Please design the piece that keeps a spur pinion on its motor shaft, in the first axis of a robot.

The shaft is 22 mm across and has an M6 thread in its end. The pinion slides on against a shoulder and stands 1 mm proud of the shaft's end. Its keyway reaches 13.7 mm from the axis, and the key must not creep out. The teeth begin 26.5 mm from the axis.

Beyond the pinion's face there is a round space at least 38 mm across and 13 mm deep, for this piece and the head of its M6 screw. It runs in grease. Spur teeth give almost no end thrust, so the screw's own tension is the main load. One per robot makes 300 a year.

A flat disc does this job. The pinion stands 1 mm proud, so the disc bears on the pinion and not on the shaft, and the screw clamps the pinion against its shoulder.

The disc is 30 mm across. Its edge lies 15 mm from the axis, 1.3 mm beyond the keyway, so it also shuts the key in. It stays well inside the tooth roots and leaves at least 4 mm all round.

It is 5 mm thick. With a 6 mm screw head the stack is 11 mm of the 13 available. The hole is 6.6 mm, for M6.

The screw's tension sets the thickness. An M6 screw of class 8.8 pulls with about 9 kN at its usual 10 N m. The disc spans from the edge of the screw's head, 5 mm from the axis, to the edge of the pinion's bore, at about 11.5 mm. A 3 mm disc of S235 would dish at 2π x (235 x 3²/4) x (15 - 3.3) / (11.5 - 5) = 6.0 kN. At 5 mm it bears 16.6 kN, 1.8 times the screw's pull.

S235 sheet, laser cut, needs no further machining: the faces are the sheet's own, and nothing is centred by the rim.

The part in CadQuery (millimetres):

```python
"""End washer."""

import cadquery as cq

CLEARANCE = {3: 3.4, 4: 4.5, 5: 5.5, 6: 6.6, 8: 9, 10: 11, 16: 18}

t = 5

result = cq.Workplane("XY").circle(15).circle(CLEARANCE[6] / 2).extrude(t)
```
